An actuator tilts the body of a concrete-levelling robot by pushing on a pair of levers, fixed rigidly to a steel tube 38.1 in diameter. Design the lever.

Take the tube's axis as datum. The actuator's 10 mm pin lies 136 below it and 14 forward. The actuator's eye is 19 wide, and the pair must stay within 30 over its outer faces. Push is level, 5 kN at peak, shared by the two.

The levers swing 8° each way. They pass through deck slots 7.8 wide, which run from 32 behind the axis to 42 ahead of it, 45 below the axis. A rubber seal rubs on them about 24 below the axis. The body's floor lies 34 above it. Slurry gets this far. Yearly need: 400.

Each lever takes 2.5 kN, 136 mm from the tube, so it is a flat plate in bending. Laser-cut S235, 4.76 thick, welds to the steel tube. Two plates within 30 leave 20.5 between them for the 19 mm eye.

The plate tapers with the bending moment, from 58 wide at the axis to a 14 mm radius round the pin. Just below the tube it is about 54 wide: 2,500 N × 116 mm / 2,280 mm³ gives 127 MPa, roughly half of yield.

The tube passes through a hole 0.3 larger, so the weld can run right round it. The top stops 28 above the axis, 6 below the floor.

The flanks are straight where the seal rubs, and tumbling takes off the laser's burr. The 10 mm bore is reamed with its partner after welding, so that the pin runs true. Bare S235 would rust in the slurry, so the levers are painted once they are welded to the tube, with the bores masked.

The part in build123d (millimetres):

```python
"""Pitch lever."""

import math
from build123d import *

T5 = 4.76
CUT = Mode.SUBTRACT
TORQUE_TUBE = (38.1, 3.175)
LEVER_EYE = (14, -136)
X = Vector(1, 0, 0)
Y = Vector(0, 1, 0)


def across(axis, at):
    """The sketch plane square to an axis: (y, z) for X, (x, z) for Y, (x, y) for Z."""
    return Plane.YZ.offset(at) if axis is X else Plane.XZ.offset(-at) if axis is Y else Plane.XY.offset(at)


def outline(*corners):
    """A sketch through corners (u, v) or (u, v, radius)."""
    spots, runs = [Vector(*c[:2]) for c in corners], []
    for k, (p, corner) in enumerate(zip(spots, corners)):
        a, b = (spots[k - 1] - p).normalized(), (spots[(k + 1) % len(spots)] - p).normalized()
        r, half = corner[2] if len(corner) > 2 else 0, math.radians(a.get_angle(b)) / 2
        runs.append([p + a * (r / math.tan(half)), p + (a + b).normalized() * (r / math.sin(half) - r), p + b * (r / math.tan(half))] if r else [p])
    arcs = [Edge.make_three_point_arc(*run) for run in runs if len(run) == 3]
    lines = [Edge.make_line(a[-1], b[0]) for a, b in zip(runs, runs[1:] + runs[:1]) if (a[-1] - b[0]).length > 1e-6]
    return Face(Wire(arcs + lines))


def both(half):
    return -half, half


def lug(centre, r, first, last):
    """A sketch from two base points, tangent round an eye."""
    c, a, b = Vector(*centre), Vector(*first), Vector(*last)
    hand = math.copysign(1, (a - c).cross(b - c).Z)
    touch = [c + (p - c).normalized().rotate(Axis.Z, turn * math.degrees(math.acos(r / (p - c).length))) * r for p, turn in ((a, -hand), (b, hand))]
    crown = c - ((a - c).normalized() + (b - c).normalized()).normalized() * r
    return Face(Wire([Edge.make_line(a, touch[0]), Edge.make_three_point_arc(touch[0], crown, touch[1]), Edge.make_line(touch[1], b), Edge.make_line(b, a)]))


def slab(sketch, axis, span, mode=Mode.ADD):
    extrude(across(axis, min(span)) * sketch, abs(span[1] - span[0]), dir=axis, mode=mode)


def rounds(d, centres, axis, span, mode=Mode.ADD):
    discs = [across(axis, min(span)) * Pos(*c) * Face(Wire.make_circle(d / 2)) for c in centres]
    extrude(discs, abs(span[1] - span[0]), dir=axis, mode=mode)


def holes(d, centres, axis, span=(-2000, 2000)):
    rounds(d, centres, axis, span, CUT)


O = [(0, 0)]


def lever_sketch():
    return lug(LEVER_EYE, 14, (-29, 0), (29, 0))


with BuildPart() as part:
    slab(lever_sketch(), X, both(T5 / 2))
    slab(outline((-29, 0), (29, 0), (29, 28, 20), (-29, 28, 20)), X, both(T5 / 2))
    holes(TORQUE_TUBE[0] + 0.3, O, X)
    holes(10, [LEVER_EYE], X)

result = part.part
```
